Design the fixed half of a hinge on which a drone's lift motor tilts through 100°. The datum is the hinge axis, which runs left to right; sizes are in mm.

- Behind it, a steel tube, 14 outside and 12.8 inside, starts 14 from the axis. A 3 mm vertical pin crosses it at 22. A cable slot in the tube's side opens at 32 and must stay clear.
- The hinge turns in two F688-2RS bearings: 16 outside, 5 wide, with an 18 x 1.1 flange, on an 8 mm shaft.
- The motor's cradle swings round it: cheeks 8 to each side of the middle, and a plate that passes 11.5 from the axis.
- Loads: 61 N of thrust across the tube, and up to 286 N along it from the tilting rod.
- Play at the hinge shakes the rotor.
- Yearly need: 24.

The cradle leaves little room, so the head is a 12 mm thick eye of 10 mm radius. It clears the passing plate by 1.5 mm. The bearings enter from both sides, with their flanges on the faces, and stay inside the 8 mm to each cheek.

Both sit in one straight bore of 15.99 mm, cut in a single set-up, so they line up and sit in it without play. That leaves 2 mm of wall round them, ample for 286 N in 6061-T6.

The eye runs into a neck as high as the tube, with 3.5 mm fillets, and then into a plug of 12.6 mm, 15 mm long. The plug's sides are flat because it comes from the same 12 mm thickness. It ends 3 mm short of the cable slot. The cross pin ties it to the tube, but doesn't take up all play: the plug is 0.2 mm smaller than the tube's bore and on the pin alone would rock about it, which would shake the rotor. So the plug is also glued into the tube with epoxy, which fills that gap. The pin is driven in while the epoxy is wet, so that the holes still line up.

Milling from plate suits two dozen a year.

CAD program (CadQuery, mm):

```python
"""Tilt head."""

import cadquery as cq

PIVOT_X = 231
EXTENSION = (14, 0.6)
EXTENSION_X = (245, 548)
HEAD_R, HEAD_W, HEAD_PLUG, HEAD_PIN_X = 10, 12, 15, 22
BEARING_SEAT = 15.99

HEAD_NECK = EXTENSION_X[0] - PIVOT_X
HEAD_PLUG_D = EXTENSION[0] - 2 * EXTENSION[1] - 0.2  # epoxy fills the gap

neck = (
    cq.Workplane("XZ")
    .center(HEAD_NECK / 2, 0)
    .rect(HEAD_NECK, EXTENSION[0])
    .extrude(HEAD_W / 2, both=True)
)
bore = cq.Workplane("XZ").circle(BEARING_SEAT / 2).extrude(HEAD_W / 2, both=True)
plug = (
    cq.Workplane("YZ", origin=(HEAD_NECK, 0, 0))
    .circle(HEAD_PLUG_D / 2)
    .extrude(HEAD_PLUG)
    .intersect(cq.Workplane("XY").box(100, HEAD_W, 20))
)
pin = cq.Workplane("XY").center(HEAD_PIN_X, 0).circle(3 / 2).extrude(10, both=True)

head = (
    cq.Workplane("XZ")
    .circle(HEAD_R)
    .extrude(HEAD_W / 2, both=True)
    .union(neck)
    .edges("|Y")
    .edges("<X")
    .fillet(3.5)
    .cut(bore)
    .edges("%CIRCLE")
    .filter(lambda edge: edge.IsClosed())
    .chamfer(0.3)
    .union(plug)
    .cut(pin)
)

result = head
```
